- Two jobs in one toy car: carry each free-running front wheel on a side beam (two off), and hold a round lamp brick on the nose (one off).
- Datum: the beam's outer face. Going in, the hole is 4.9 mm across through a 7.8 mm beam, with counterbores 6.2 mm across and 0.8 mm deep at both ends.
- Going out, the wheel's hub lies from 0.35 to 4.25 mm. The lamp brick lies from 0.1 to 9.7 mm and grips near its middle, about 4.9 mm out.
- Both have bores for a cross axle 4.7 mm across with 1.8 mm arms.
- The wheel must turn freely; the hub grips.
- Load: 20 N upward at the wheel, 2.3 mm out, when a child leans on the car.
- Fitted and removed by hand. 60,000 a year.

Since the hub grips its axle, the turning has to happen in the beam. So one end is a round 4.7 mm journal that snaps into the hole, and the other a cross axle.

The axle reaches 8 mm out, far enough to pass the lamp's gripping zone; for the wheel it is longer than needed, but one part then does both jobs. A 6.0 x 0.7 mm flange runs in the counterbore and sets the depth.

The journal is slit and bored into two legs, with a lip that catches 0.3 mm behind the hole. The lip's 45° ramps let a hand pull it out. The first 1.2 mm, flange included, stays solid, because bending peaks there. In the cross section at the beam's face the stress is 20 × 2.3 / 6.7 mm³ = 7 MPa; the split legs behind it bend too, and need a test.

Acetal gives both the spring and a dry bearing on the beam. The mould parts along the length and needs one core pin.

The model, in CadQuery:

```python
"""Axle pin. z = 0 is the flange's outer face, on the toy's 8 mm grid and 0.1 outside the beam's outer face; +Z goes into the beam."""

import math
import cadquery as cq

PITCH = 8.0
GAP = 0.1  # each face stands this far inside the grid
DRAFT = 0.5
ROOF = 1.2
HOLE_D = 4.9
AXLE_D, AXLE_ARM = 4.7, 1.8  # cross axle
AXLE_NOSE = 0.6
SLIT_W = 1.0
PIN_BORE = 3.0
PIN_LIP_D, PIN_LIP_RAMP = 5.5, 45  # the lip is ramped on both sides, so that a hand pulls the pin out again
PIN_FLANGE_D, PIN_FLANGE_L = 6.0, 0.7
PIN_SLIT_L = 6.4  # the legs bend 0.3 at 2.3% strain
LEAN = math.tan(math.radians(DRAFT))


def axle_bar(start, end):
    length = end - start
    cross = (
        cq.Workplane("XY")
        .box(2 * AXLE_D, AXLE_ARM, length, centered=(True, True, False))
        .union(cq.Workplane("XY").box(AXLE_ARM, 2 * AXLE_D, length, centered=(True, True, False)))
    )
    return (
        cq.Workplane("XY")
        .circle(AXLE_D / 2)
        .extrude(length)
        .faces("<Z")
        .edges()
        .fillet(AXLE_NOSE)
        .intersect(cross)
        .translate((0, 0, start))
    )


def lip_ramp(length):
    """The oval lip, narrowing upwards from its crest at z = 0."""
    return cq.Workplane("XY").slot2D(PIN_LIP_D, HOLE_D - GAP, 90).extrude(length, taper=PIN_LIP_RAMP)


def pin_half():
    """From the flange at z = 0 to a slit end whose lip springs out into the far counterbore. The lip is oval, so it is round once the legs are pinched."""
    tip = PITCH - GAP
    ramp = (PIN_LIP_D - AXLE_D) / 2 / math.tan(math.radians(PIN_LIP_RAMP))
    lip = tip - ramp
    bore = cq.Solid.makeCone(
        PIN_BORE / 2 - (tip - ROOF) * LEAN, PIN_BORE / 2, tip - ROOF, pnt=cq.Vector(0, 0, ROOF)
    )
    slit = (
        cq.Workplane("YZ")
        .center(0, tip)
        .slot2D(2 * PIN_SLIT_L, SLIT_W, 90)
        .extrude(PITCH, both=True)
    )
    return (
        cq.Workplane("XY")
        .circle(PIN_FLANGE_D / 2)
        .extrude(PIN_FLANGE_L)
        .union(cq.Workplane("XY").circle(AXLE_D / 2).extrude(lip))
        .union(lip_ramp(ramp).translate((0, 0, lip)))
        .union(lip_ramp(ramp + GAP).mirror("XY").translate((0, 0, lip)))
        .cut(cq.Workplane(obj=bore))
        .cut(slit)
    )


result = pin_half().union(axle_bar(GAP - PITCH, 0))
```
